The holding brake of a robot's wrist joint must give way under shock before the gear suffers. Inside it, a steel disc is squeezed between two of these parts and slips.

- The disc is a flat ring, 46 to 54 mm in diameter and 1 mm thick.
- A wave spring presses the stack with 35 N.
- Slip should begin at 45 to 60 N m at the joint. The disc sits on the motor side of a 101:1 gear.
- The stack lies in an aluminium recess 54.4 mm across. Disc and spring leave 1 mm of height for both parts together.
- Two round pockets of 5 mm radius, centred 24.5 mm from the axis on opposite sides, open into the recess.
- The parts must not turn, and the disc must not rub on the housing or the spring.
- Dry, 600 a year.

Two faces at 35 N, a mean radius of 25 mm and a friction coefficient of 0.3 give 2 × 0.3 × 35 × 0.025 = 0.53 N m. Through the gear that is 53 N m, inside the window. Phenolic laminate gives about that friction on dry steel; the value is still to be tested.

The lining covers the disc's full face, 46 to 54 mm in diameter, and is 0.5 mm thick, half the height available. One lies on each side, so the disc's faces touch neither the housing nor the spring.

Two round tabs of 4.7 mm radius reach into the pockets with 0.3 mm of play and stop the lining from turning. No glue is needed, and worn linings lift out. The corners beside the tabs are rounded to 1.2 mm, since they would otherwise start cracks in so thin a sheet. The outline is milled from flat laminate.

The part in CadQuery (millimetres):

```python
"""Small clutch lining."""

import cadquery as cq


class Small:
    """Wrist joint, size 17. Z runs from the mounting face to the cap, X to the side port; sizes in _r are radii."""
    # Brake, encoders and boards
    plate_r = 25.5


DISC_W = 4
LINING_T = 0.5
LINING_TAB = 10


def clutch_radii(s):
    return s.plate_r + 1.5 - DISC_W, s.plate_r + 1.5


def lining_tabs(s):
    r = clutch_radii(s)[1] - 2.5
    return [(0, r), (0, -r)]


s = Small

inner, outer = clutch_radii(s)
tabs = cq.Workplane("XY").pushPoints(lining_tabs(s)).circle(LINING_TAB / 2 - 0.3).extrude(LINING_T)

result = (
    cq.Workplane("XY")
    .circle(outer)
    .extrude(LINING_T)
    .union(tabs)
    .edges("|Z")
    .filter(lambda e: abs(e.Center().y) > 1)
    .fillet(1.2)
    .faces(">Z")
    .workplane(origin=(0, 0, 0))
    .hole(2 * inner)
)
```
